Design the part that shuts a honey tap and cuts its stream. Zero is the centre of the tap's mouth, on its front face.

The mouth is 40 mm across. Round it, an O-ring reaches out to radius 25 mm and stands 0.7 to 1 mm proud. The part turns on an M6 screw 36.5 mm to the left, under a 12 mm head. An M6 clamp screw stands 36.5 mm to the right and projects 13.5 mm. Its wing nut has an 11 mm seat and needs 4.5 mm of thread. The nut is slackened by 1.5 turns and never removed; the part must then swing up and free, clear the mouth within 90°, and find its place again on closing.

Fingers give at most 25 N; allow for 80 N of drag at the mouth's centre when honey has dried on the seal. Someone may lean on the outer end with 80 N. It touches food and is washed at 50 °C. We make 30,000 a year.

To beat 80 N of drag with 25 N, the lever must be at least 3.2 times as long as the pivot's distance from the mouth. Its tip is at 91 mm, which gives 127.5 / 36.5 = 3.5.

A 56 mm disc covers the seal and clears the mouth at 82°. The notch is an arc about the pivot, open at the bottom, so the blade lifts off the clamp screw. On closing, the notch's end meets the screw and centres the disc.

The bridge above the notch is the weakest place: 80 x 54.5 = 4.4 N m on about 10.8 x 5.5 mm gives 44 MPa. That rules out polypropylene and is close to the yield of moist nylon, which I choose, injection moulded.

At 5.5 mm thick, the blade leaves 8 mm of screw for the nut. A ring 3.5 mm high stiffens the disc against bowing between its screws. The disc's back is flat, with a 30° ramp 1 mm high round its edge to ride over the seal.

CAD program (FreeCAD, mm):

```python
"""Blade."""

from math import acos, atan2, cos, degrees, hypot, pi, radians, sin, sqrt, tan

import FreeCAD as App
import Part
from FreeCAD import Vector

DISC_D = 56
LUG_R = 9
LUG_FLARE = 10
LUG_BLEND = 16
SCREW_X, SCREW_HOLE = 36.5, 6.3  # for M6
BLADE_T, BLADE_DRAFT, BLADE_EDGE = 5.5, 1, 1.6
LEAD_IN = 1  # a 30 degree ramp that rides over the face seal
LEVER_X, LEVER_W, BOSS_R, BOSS_BLEND, NOTCH_W = 91, 15, 14, 9, 7
NOTCH_BLEND = 2
RING_D, RING_W, RING_H, DISH_Z = 46, 2.8, 3.5, 3.8
HEXAGON_D, HEXAGON_W, HEXAGON_H = 19.5, 1.8, 1
HEXAGON_DRAFT = 20
CORING_W, CORING_DEEP = 9, 2  # in the lever's back
M6 = 6

UP = Vector(0, 0, 1)


def slope(angle):
    return tan(radians(angle))


def section(arcs, inset, z):
    """A smooth outline at height z, moved inwards.

    The arcs are (centre, radius) pairs, counterclockwise, with a negative radius
    for a hollow. Straight lines join those that don't touch.
    """
    normals = []
    for (a, r), (b, s) in zip(arcs, arcs[1:] + arcs[:1]):
        x, y = b[0] - a[0], b[1] - a[1]
        normals.append(atan2(y, x) - acos(round((r - s) / hypot(x, y), 12)))

    points = []
    for i, ((x, y), r) in enumerate(arcs):
        start = normals[i - 1]
        turn = (normals[i] - start) % (2 * pi)
        if r < 0:
            turn -= 2 * pi
        points.append([
            Vector(x + (r - inset) * cos(a), y + (r - inset) * sin(a), z)
            for a in (start, start + turn / 2, start + turn)
        ])

    edges = []
    for arc, following in zip(points, points[1:] + points[:1]):
        edges.append(Part.Arc(*arc).toShape())
        if (following[0] - arc[2]).Length > 0.001:
            edges.append(Part.LineSegment(arc[2], following[0]).toShape())
    return Part.Wire(edges)


def drafted(arcs, bottom, top):
    """A solid between two (inset, z) sections of an outline."""
    return Part.makeLoft([section(arcs, *bottom), section(arcs, *top)], True, True)


def edges_at(shape, z):
    """The level edges at height z."""
    return [e for e in shape.Edges if abs(e.CenterOfMass.z - z) < 0.001]


def notch_part(left, right, axis_x, angle):
    """The notch's drafted section, or one half of it, turned about an upright axis."""
    low, high = -1, BLADE_T + 1
    bottom, top = (NOTCH_W / 2 - (BLADE_T - z) * slope(BLADE_DRAFT) for z in (low, high))
    profile = Part.makePolygon([
        Vector(SCREW_X - left * bottom, 0, low),
        Vector(SCREW_X + right * bottom, 0, low),
        Vector(SCREW_X + right * top, 0, high),
        Vector(SCREW_X - left * top, 0, high),
        Vector(SCREW_X - left * bottom, 0, low),
    ])
    return Part.Face(profile).revolve(Vector(axis_x, 0, 0), UP, angle)


stop = degrees((NOTCH_W - M6 - 0.25) / (4 * SCREW_X))  # the notch is an arc about the pivot, and its end lands on the clamp screw

# centres of the blends between lug and disc, disc and boss, boss and lever
lug_reach = DISC_D / 2 + LUG_BLEND
lug_angle = radians(90 + LUG_FLARE) + acos((LUG_R + SCREW_X * sin(radians(LUG_FLARE)) + LUG_BLEND) / lug_reach)
lug_x, lug_y = lug_reach * cos(lug_angle), lug_reach * sin(lug_angle)
disc_y = BOSS_R + BOSS_BLEND
disc_x = sqrt((DISC_D / 2 + BOSS_BLEND) ** 2 - disc_y ** 2)
lever_y = LEVER_W / 2 + BOSS_BLEND
lever_x = SCREW_X + sqrt((BOSS_R + BOSS_BLEND) ** 2 - lever_y ** 2)

# a round-ended slot along the clamp screw's path about the pivot, with rounded corners at its mouth
slot_r, slot_start = (NOTCH_W + 0.4) / 2, radians(7)
inner, outer = 2 * SCREW_X - slot_r, 2 * SCREW_X + slot_r
slot_end = -SCREW_X + 2 * SCREW_X * cos(slot_start), -2 * SCREW_X * sin(slot_start)
corner_r = BOSS_R - NOTCH_BLEND
inner_corner = -SCREW_X + sqrt((inner - NOTCH_BLEND) ** 2 - corner_r ** 2), -corner_r
across = ((outer + NOTCH_BLEND) ** 2 + (2 * SCREW_X) ** 2 - corner_r ** 2) / (4 * SCREW_X)
outer_corner = -SCREW_X + across, -sqrt((outer + NOTCH_BLEND) ** 2 - across ** 2)

outline = [
    ((LEVER_X - LEVER_W / 2, 0), LEVER_W / 2),
    ((lever_x, lever_y), -BOSS_BLEND),
    ((SCREW_X, 0), BOSS_R),
    ((disc_x, disc_y), -BOSS_BLEND),
    ((0, 0), DISC_D / 2),
    ((lug_x, lug_y), -LUG_BLEND),
    ((-SCREW_X, 0), LUG_R),
    ((lug_x, -lug_y), -LUG_BLEND),
    ((0, 0), DISC_D / 2),
    ((disc_x, -disc_y), -BOSS_BLEND),
    (inner_corner, NOTCH_BLEND),
    ((-SCREW_X, 0), inner),
    (slot_end, -slot_r),
    ((-SCREW_X, 0), -outer),
    (outer_corner, NOTCH_BLEND),
    ((SCREW_X, 0), BOSS_R),
    ((lever_x, -lever_y), -BOSS_BLEND),
]

# the drafted blade stands on the widest outline, and the ramp hangs below it
ramp = LEAD_IN * (1 / slope(30) - slope(BLADE_DRAFT))
blade = drafted(outline, (0, LEAD_IN), ((BLADE_T - LEAD_IN) * slope(BLADE_DRAFT), BLADE_T))
blade = blade.makeFillet(BLADE_EDGE, edges_at(blade, BLADE_T))
blade = blade.fuse(drafted(outline, (ramp, 0), (0, LEAD_IN))).removeSplitter()

# square edges here give the wing nut its full seat
pivot = Vector(-SCREW_X, 0, 0)
notch = (
    notch_part(1, 1, -SCREW_X, 20)
    .rotated(pivot, UP, -20)
    .fuse(notch_part(0, 1, SCREW_X, 180))
    .rotated(pivot, UP, -stop)
)
blade = blade.cut(notch)

# sunken middle, stiffening ring and honeycomb cell
ring_r, ring_h = RING_D / 2 - RING_W / 2, BLADE_T + RING_H - DISH_Z
floor = Vector(0, 0, DISH_Z)
dish = Part.makeCylinder(ring_r, BLADE_T, floor)
ring_w, ring_lean = RING_W + 0.4, ring_h / slope(86)
ring_out, ring_in = ring_r + ring_w / 2, ring_r - ring_w / 2
ring = Part.makeCone(ring_out, ring_out - ring_lean, ring_h, floor).cut(
    Part.makeCone(ring_in, ring_in + ring_lean, ring_h, floor)
)
ring = ring.makeFillet(1.2, edges_at(ring, DISH_Z + ring_h))

hexagon_r = HEXAGON_W + 0.5
r = HEXAGON_D / 2 - hexagon_r / cos(radians(30))
hexagon = [((r * cos(radians(a)), r * sin(radians(a))), hexagon_r) for a in range(0, 360, 60)]
hexagon_lean = HEXAGON_H * slope(HEXAGON_DRAFT)
cell = drafted(hexagon, (HEXAGON_W, DISH_Z), (HEXAGON_W - hexagon_lean, DISH_Z + HEXAGON_H))
comb = drafted(hexagon, (0, DISH_Z), (hexagon_lean, DISH_Z + HEXAGON_H)).cut(cell)
blade = blade.cut(dish).fuse(ring).fuse(comb)

blade = blade.cut(Part.makeCylinder(SCREW_HOLE / 2, BLADE_T, pivot))

coring_l = LEVER_X - SCREW_X - BOSS_R - (LEVER_W - CORING_W) / 2
coring_r = CORING_W / 2 - 0.5
x1 = SCREW_X + BOSS_R + coring_r
x2 = SCREW_X + BOSS_R + coring_l - coring_r
y = CORING_W / 2 - coring_r
coring = [((x1, -y), coring_r), ((x2, -y), coring_r), ((x2, y), coring_r), ((x1, y), coring_r)]
blade = blade.cut(drafted(coring, (0, 0), (CORING_DEEP * slope(BLADE_DRAFT), CORING_DEEP)))

result = blade.removeSplitter()
Part.show(result)
```
